A drone's arm folds sideways by 110 degrees about a vertical pin. This is the hub-side half of that joint. Datum: the joint plane on the arm's axis, x outward, y toward the pin.

- Arm tube: 40 mm outside, ends at x = -17, bonded and riveted at x = -79.
- Clamp ring: for a 45 mm socket, 8 mm wide, from x = -93 to x = -85.
- Pin: hardened, 6 mm, 30 mm long, at y = 14, held firmly here.
- The other half has an 18 mm thick tongue, rounded to 6.5 mm about the pin. Its face meets this part at x = 0 when straight.
- A hand-turned locking sleeve pulls the halves together. Its shoulder bears toward +x at x = -17; its bore is 45.2 mm behind that and 49.7 mm in front. It slides back until its rear end is at x = -72.
- Leads in a 13 mm wrap pass through the middle.
- Bending at full thrust: 132 N m, which the pin must not carry.
- 900 a year, used in dust.

Most of this part is round about the arm's axis, so I turn socket and collar in one chucking from 6061-T6, then mill the fork. That keeps the tube and the sleeve's seat true to each other.

The collar is 49.62 mm, a close fit in the sleeve, and steps down to a 45 mm neck at x = -17. The sleeve's shoulder bears on that step: 132 N m over the ring between 45.2 and 49.02 mm, where the collar's 0.3 mm bevel begins, gives about 41 MPa. With the flat face at x = 0 it takes the flight load.

The fork's slot is 18.2 mm wide, and its two ears grip the pin in a 5.98 mm hole. Beyond the pin the face is cut back at 55 degrees, half of the fold, so that it stops the folded arm. The leads get a 15 mm way with bevelled ends. The tube is bonded over 76 mm, and a short slit in the socket's mouth lets a clamp ring close it.

CAD program (OpenSCAD, mm):

```openscad
// Fixed half.

$fn = 96;
eps = 0.01;

TUBE_D = 40;
TUBE_FIT = 0.2;  // play of a drawn tube in its socket, and room for the glue
SLIT = 2;
RIVET_HOLE = 4.1;

FOLD_ANGLE = 110;
PIN_Y = 14;
PIN_L = 30;
PIN_SEAT = 5.98;
KNUCKLE_R = 6.5;
KNUCKLE_ROOM = 10;
KNUCKLE_FILLET = 3;
TONGUE = 18;
TONGUE_PLAY = 0.2;
FOLD_WEB = 17;
FOLD_WAY = 15;
WAY_BEVEL = 1.5;
SOCKET_D = 45;
FIXED_L = 93;
SEAT_D = 49.7;
SEAT_PLAY = 0.08;
COLLAR_X = -17;
SLEEVE_D = 56;
FOLD_RIVETS = [-79, 54];
FOLD_SLITS = [12, 24];

function polar(r, angle) = [r * cos(angle), r * sin(angle)];

// A hole along y.
module across(d, length) {
    rotate([90, 0, 0]) cylinder(d = d, h = length, center = true);
}

// Revolves (x, radius) points about x.
module turned_x(profile) {
    rotate([0, 90, 0])
        rotate_extrude()
            polygon([for (p = profile) [p[1], p[0]]]);
}

// What is milled off a hinge half that lies on that side of the joint: the flat face stops the arm straight, the bevel stops it folded.
module knuckle_waste(side) {
    bevel = polar(SEAT_D, 90 - side * FOLD_ANGLE / 2);
    far = -side * SEAT_D / 2;
    offset(r = KNUCKLE_FILLET) offset(delta = -KNUCKLE_FILLET)
        difference() {
            polygon([[0, PIN_Y], [bevel[0], PIN_Y + bevel[1]], [far, PIN_Y + bevel[1]], [far, -SEAT_D], [0, -SEAT_D]]);
            translate([0, PIN_Y]) circle(KNUCKLE_R);
        }
}

// The front end is left 1 mm long; milling the knuckle takes it off.
function fixed_half_profile() =
    let (r = SOCKET_D / 2, seat = (SEAT_D - SEAT_PLAY) / 2, hole = (TUBE_D + TUBE_FIT) / 2, way = FOLD_WAY / 2, front = KNUCKLE_R + 1)
    [[-FIXED_L, hole + 0.5], [-FIXED_L, r - 1], [-FIXED_L + 1, r], [COLLAR_X, r], [COLLAR_X, seat - 0.3], [COLLAR_X + 0.3, seat], [front, seat], [front, way],
     [WAY_BEVEL - FOLD_WEB, way], [-FOLD_WEB, way + WAY_BEVEL], [-FOLD_WEB, hole], [-FIXED_L + 0.5, hole]];

module socket_cuts(mouth, slit, rivet) {
    translate([rivet, 0, 0]) across(RIVET_HOLE, SLEEVE_D);
    translate([mouth, 0, -SOCKET_D / 2])
        hull()
            for (x = [-1, 1] * (slit - SLIT / 2))
                translate([x, 0, 0]) cylinder(d = SLIT, h = 8, center = true);
}

difference() {
    turned_x(fixed_half_profile());

    translate([0, 0, -SEAT_D])
        linear_extrude(2 * SEAT_D) knuckle_waste(-1);

    // room for the tongue
    hull()
        for (y = [0, SEAT_D])
            translate([0, y, 0]) rotate([0, 90, 0])
                cylinder(d = TONGUE + TONGUE_PLAY, h = 2 * KNUCKLE_ROOM, center = true);

    // bevel of the way
    translate([-KNUCKLE_ROOM - WAY_BEVEL - eps, 0, 0]) rotate([0, 90, 0])
        cylinder(r1 = FOLD_WAY / 2 - eps, r2 = FOLD_WAY / 2 + WAY_BEVEL + eps, h = WAY_BEVEL + 2 * eps);

    // room at both ends of the pin
    for (side = [0, 1])
        mirror([0, 0, side])
            translate([0, PIN_Y, PIN_L / 2])
                cylinder(r = KNUCKLE_ROOM, h = SEAT_D - PIN_L / 2);

    // pin seat
    translate([0, PIN_Y, 0])
        cylinder(d = PIN_SEAT, h = PIN_L + 2 * eps, center = true);

    socket_cuts(-FIXED_L, FOLD_SLITS[0], FOLD_RIVETS[0]);
}
```
